Design the middle section of a servo motor's frame. It grips the stator, carries its heat away and joins the two end shields. Measure from its front end; it is 184 mm long.
- Stator stack: steel, 130.16 mm outside, from 24 to 144 mm, fitted from the rear. It must stay tight at 100 °C. A 4 mm dowel enters its notch from below, at 136 mm.
- Front shield: spigot 127.94 mm, 6 mm long. Rear shield: spigot 129.94 mm, 6 mm long. Both seal on O-rings.
- Each shield has four M6 screws on a 153 mm circle at 45 degrees; they reach in up to 17 mm.
- Rating plate on one side, centred at 45 mm, with four 2 mm drive rivets, 71 mm apart along and 50 mm across.

Stay within the shields' outline, 142 mm square with corners turned to 168 mm. About 245 W has to leave the motor, with no fan. Yearly need: 2,000.

One constant section does nearly everything here, so this is a 6063-T6 extrusion, cut to length and bored. Aluminium spreads the heat well and weighs about 1.9 kg.

The barrel is 5.2 mm thick at its thinnest. At 20 °C the stack's 0.16 mm of interference stresses it to no more than 85 MPa on average (69,000 x 0.16 / 130), and at 100 °C some 0.04 mm is left. The bore is 130 mm from the rear and steps to 128 mm for the first 24 mm. That 1 mm shoulder stops the stack, and the smaller bore takes the front spigot. Lead-ins at both ends spare the O-rings.

Solid bosses, 15 mm wide, fill the corners and take M6 threads 20 mm deep. Between them stand six fins a side. On the sides, one pair is 8.5 mm wide, to take the rating plate's rivets; the holes are 6 mm deep and stay clear of the bore.

CAD program (build123d, mm):

```python
"""Housing, built about z from its front end at z = 0 to the rear; y is up in the motor.

STACK_END and the names in _X are stations from the motor's flange face, 61 mm ahead of the housing's front end.
"""

from math import cos, radians, sin, tan
from build123d import *

CORNER_D = 168
HOUSING_X = 61
SHIELD_X = 245
HOUSING_L = SHIELD_X - HOUSING_X
TIE_PCD = 153
TIE_D = 6
SEAT_D = 128
STATOR_D = 130
BARREL_D, BARREL_FLATS, BOSS_W, BOSS_D, PROFILE_R = 141, 140.4, 15, 167, 0.8
TOP_FINS, SIDE_FINS = [(17, 20), (29, 32.5), (42, 44.5)], [(17, 20), (22.5, 31), (42, 44.5)]
PLATE_L = 77
PLATE_H = 56
PLATE_X = 106
PLATE_EDGE = 3
RIVET_HOLE = 1.7
RIVET_HOLE_L = 6
RIVET_PITCH = (PLATE_L - 2 * PLATE_EDGE, PLATE_H - 2 * PLATE_EDGE)
STACK_X = 85
STACK_L = 120
STACK_END = STACK_X + STACK_L
NOTCH_FROM = 62.8
STACK_PIN = (4, 6)
STACK_PIN_X = STACK_END - 8
STACK_PIN_HOLE = STACK_PIN[0] - 0.02
M6_DEEP = (TIE_D, 5, 20, 23)
HANGING = (Align.CENTER, Align.CENTER, Align.MAX)


def polar(r, angle):
    return r * cos(radians(angle)), r * sin(radians(angle))


def slope(angle):
    return tan(radians(angle))


TIES = [polar(TIE_PCD / 2, a) for a in range(45, 360, 90)]


def half_section(points, rounds=(), radius=0):
    """A profile to revolve about z, from (diameter, z) points; those numbered in rounds get the radius."""
    with BuildSketch(Plane.XZ) as section:
        Polygon(*[(d / 2, z) for d, z in points], align=None)
        if rounds:
            fillet([section.vertices().sort_by_distance((points[k][0] / 2, points[k][1], 0))[0] for k in rounds], radius)
    return section.sketch


def radial(r, angle, z):
    """A plane that looks away from the z axis."""
    return Plane((*polar(r, angle), z), x_dir=(0, 0, 1), z_dir=(*polar(1, angle), 0))


def blind_thread(thread, drill, thread_l, drill_l):
    """What a drill and a tap take out below z = 0."""
    with BuildPart(mode=Mode.PRIVATE) as hole:
        revolve(half_section([(0, 0), (thread, 0), (thread, -thread_l), (drill, -thread_l), (drill, -drill_l),
                              (0, -drill_l - drill / 2 * slope(20))]), Axis.Z)
    return hole.part


def housing_outline():
    """The outside of the extrusion: barrel, six fins a side, a bolt boss at each corner."""
    with BuildSketch() as outline:
        Circle(BARREL_D / 2)
        Rectangle(BARREL_FLATS, BARREL_FLATS, mode=Mode.INTERSECT)
        for near, far in TOP_FINS:
            with GridLocations(near + far, 0, 2, 1):
                Rectangle(far - near, BARREL_D)
        for near, far in SIDE_FINS:
            with GridLocations(0, near + far, 1, 2):
                Rectangle(BARREL_D, far - near)
        Rectangle(CORNER_D, BOSS_W, rotation=45)
        Rectangle(CORNER_D, BOSS_W, rotation=-45)
        Circle(BOSS_D / 2, mode=Mode.INTERSECT)
        fillet([v for v in outline.vertices() if min(abs(v.X), abs(v.Y)) > BOSS_W], PROFILE_R)
    return outline.sketch


HOUSING_BORE = [(SEAT_D + 1.2, 0), (SEAT_D, 1), (SEAT_D, STACK_X - HOUSING_X), (STATOR_D, STACK_X - HOUSING_X),
                (STATOR_D, HOUSING_L - 1), (STATOR_D + 1.2, HOUSING_L)]

with BuildPart() as housing:
    extrude(housing_outline(), HOUSING_L)
    revolve(half_section([(0, 0), *HOUSING_BORE, (0, HOUSING_L)]), Axis.Z, mode=Mode.SUBTRACT)
    # screw holes in both ends, placed from the bore
    cutter = blind_thread(*M6_DEEP)
    with Locations(Plane.XY.offset(HOUSING_L), Plane(origin=(0, 0, 0), z_dir=(0, 0, -1))):
        with Locations(*TIES):
            add(cutter, mode=Mode.SUBTRACT)
    # hole for the stack's dowel, in the underside
    with Locations(radial(BARREL_FLATS / 2, -90, STACK_PIN_X - HOUSING_X)):
        Cylinder(STACK_PIN_HOLE / 2, BARREL_FLATS / 2 - NOTCH_FROM, align=HANGING, mode=Mode.SUBTRACT)
    # holes for the rating plate's rivets
    with Locations(Plane((-BARREL_D / 2, 0, PLATE_X - HOUSING_X), x_dir=(0, 0, 1), z_dir=(-1, 0, 0))):
        with GridLocations(*RIVET_PITCH, 2, 2):
            Cylinder(RIVET_HOLE / 2, RIVET_HOLE_L, align=HANGING, mode=Mode.SUBTRACT)

result = housing.part
```
